In a blotting cassette, a gel with its membrane and papers, 100 x 80 mm and 1.6 to 2.35 mm thick, lies between two of these parts in a gap of 5.2 mm between perforated plates. Current and buffer must pass through, and the stack must feel at least 1 kPa everywhere, although the plates bow outward by about 0.5 mm each. Measured from the gel's centre, the plates reach 57 mm to each side and 54 mm up, and hinge webs begin 45 mm down. The plates' lower corners are cut off at 45°, from 47 mm out at the bottom edge, which is 49 mm down, to 39 mm down at the sides. The buffer is salty with up to 20% alcohol, at 4 to 60 °C, and 12,000 pieces are used a year.

Something soft has to take up both the gel's tolerance and the plates' bow, and let ions through. Open-cell foam does all three. A grade that gives a third at about 3 kPa is chosen.

At 3 thick, a pad beside a 1.85 stack is squeezed to (5.2 - 1.85) / 2 = 1.68, or 44%, between flat plates. Where a plate bows 0.5 it is still squeezed by about 27%, or roughly 2 kPa. A 2 mm pad would be squeezed by only 16% even between flat plates, which leaves little for the bow.

The outline is 110 x 90, which overlaps the gel by 5 all round and just reaches the hinge webs. The corners have a radius of 8, and the gel's corners still lie 3.8 inside them. Square corners would stand 2.8 out past the plates' cut corners at the bottom, while these stay 0.5 inside.

The pieces are cut from sheet with a steel-rule die, which is cheap and suits a flat shape with round corners.

CAD program (FreeCAD, mm):

```python
"""Pad."""

import FreeCAD as App
import Part
from FreeCAD import Vector

PAD_W, PAD_H, PAD_T, PAD_R = 110, 90, 3, 8

pad = Part.makeBox(PAD_W, PAD_H, PAD_T, Vector(-PAD_W / 2, -PAD_H / 2, 0))
corners = [e for e in pad.Edges if e.BoundBox.ZLength > PAD_T / 2]
pad = pad.makeFillet(PAD_R, corners)

result = pad
Part.show(result)
```
